Machinery floor in the middle of a fire vehicle's body, 12 a year.

x runs rearward from the joint with the front floor, y to the right from the middle.
- Rests on 50 mm wide cross-beams centred at x 0 (shared with the front floor), 400 and 850. Sills at y ±1,030; the water tank's skids start at x 1,080.
- Body bolts M12: x 400, y ±485, through the beam to nuts under the frame's mounts.
- Foam tank, 250 kg: M8 at x 673/1,007, y −500/230.
- Fuel tank, 110 kg: M8 at x 673/1,007, y 400/900.
- Both tanks stand on stiff feet, x 660 to 1,020.
- Engine, 135 kg here: M10 at x 440, y −130/380.
- Radiator: M8 at x 480, y 580/780.
- Foam pump: M8 at x 283/497, y −752/−628.
- Cable and hose ways, 70 mm: (540, 130), (702, −960).
- All the machinery is screwed down from above.

One flat 4 mm plate of S235, laser-cut, puts every hole in its place in a single setting and is welded to the beams.

It measures 1,023 × 2,056 mm. That leaves 1 mm to the joint, so both floors get a weld on the shared beam, and 2 mm to each sill. Behind, it ends at x 1,024, just past the tank feet.

The plate needn't carry the heavy things far. The engine's screws are 15 mm from a beam's edge, and the tanks' feet cross the beam at 850 almost centrally. The plate overhangs that beam by about 150 mm, and there the stiff feet do the work.

The machinery's screws come from above and nobody can hold nuts below them, so the M8 and M10 points are rivet nuts in 11 and 13 mm holes. The body bolts have their nuts under the frame's mounts, and get plain 13.5 mm holes.

The model, in FreeCAD:

```python
"""Rear floor. x counts from the front wall of the vehicle's body, so the joint with the front floor lies at x 1,050; z counts from the plate's underside.
Holes that fall outside the plate belong to the front floor."""

import FreeCAD as App
import Part
from FreeCAD import Vector

SIDES = (-1, 1)  # left, right
HALF = 1080
SILL = (50, 50, 3)
FLOOR, FLOOR_X = 4, (72, 1050, 2075)
FLOOR_BEARERS = (100, 600, 1450)
MOUNT_Y = 485
FOAM_AT, FOAM_TANK, FUEL_AT, FUEL_TANK = (1890, -135), (300, 850, 780), (1890, 650), (300, 620, 540)
TANK_FOOT = (360, 50, 8)
TANK_FOOT_INSET = 60
FOAM_PUMP_AT, FOAM_PUMP_HOLES = (1440, -690), (214, 124)
ENGINE_X = 1250
ENGINE_FEET = [(x, y) for x in (-240, 240) for y in (-130, 380)]
RADIATOR_Y = 680
RADIATOR_HOLES = (560, 200)
FLOOR_WAYS = ((1590, 130), (915, 880), (670, -690), (1752, -960))  # 80 V, starter cables, the water pump's drain, the sump's
RIVET_NUT = {5: 7, 6: 9, 8: 11, 10: 13, 12: 16}
CLEAR = {3: 3.4, 4: 4.5, 5: 5.5, 6: 6.6, 8: 9, 10: 11, 12: 13.5, 16: 17.5}


def middle(span):
    return (span[0] + span[1]) / 2


def width(span):
    return span[1] - span[0]


def grid(across, along, at=(0, 0)):
    """Four points at these spacings, or two if a spacing is 0."""
    return [(at[0] + u, at[1] + v) for u in sorted({-across / 2, across / 2}) for v in sorted({-along / 2, along / 2})]


def punch(diameter, points):
    """Round holes through the floor."""
    return [Part.makeCylinder(diameter / 2, FLOOR, Vector(x, y, 0)) for x, y in points]


def tank_screws(at, tank):
    return grid(TANK_FOOT[0] - 26, tank[1] - 2 * TANK_FOOT_INSET, at)


FLOOR_SCREWS = [*tank_screws(FOAM_AT, FOAM_TANK), *tank_screws(FUEL_AT, FUEL_TANK), *grid(*RADIATOR_HOLES, (ENGINE_X, RADIATOR_Y)),
                *grid(*FOAM_PUMP_HOLES, FOAM_PUMP_AT)]
ENGINE_MOUNTS = [(ENGINE_X + x, y) for x, y in ENGINE_FEET]

span = FLOOR_X[1:]
length, breadth = width(span) - 2, 2 * (HALF - SILL[0]) - 4
plate = Part.makeBox(length, breadth, FLOOR, Vector(middle(span) - length / 2, -breadth / 2, 0))
holes = punch(CLEAR[12], [(x, side * MOUNT_Y) for x in FLOOR_BEARERS for side in SIDES])
holes += punch(70, FLOOR_WAYS)
holes += punch(RIVET_NUT[8], FLOOR_SCREWS)
holes += punch(RIVET_NUT[10], ENGINE_MOUNTS)

result = plate.cut(holes)
Part.show(result)
```
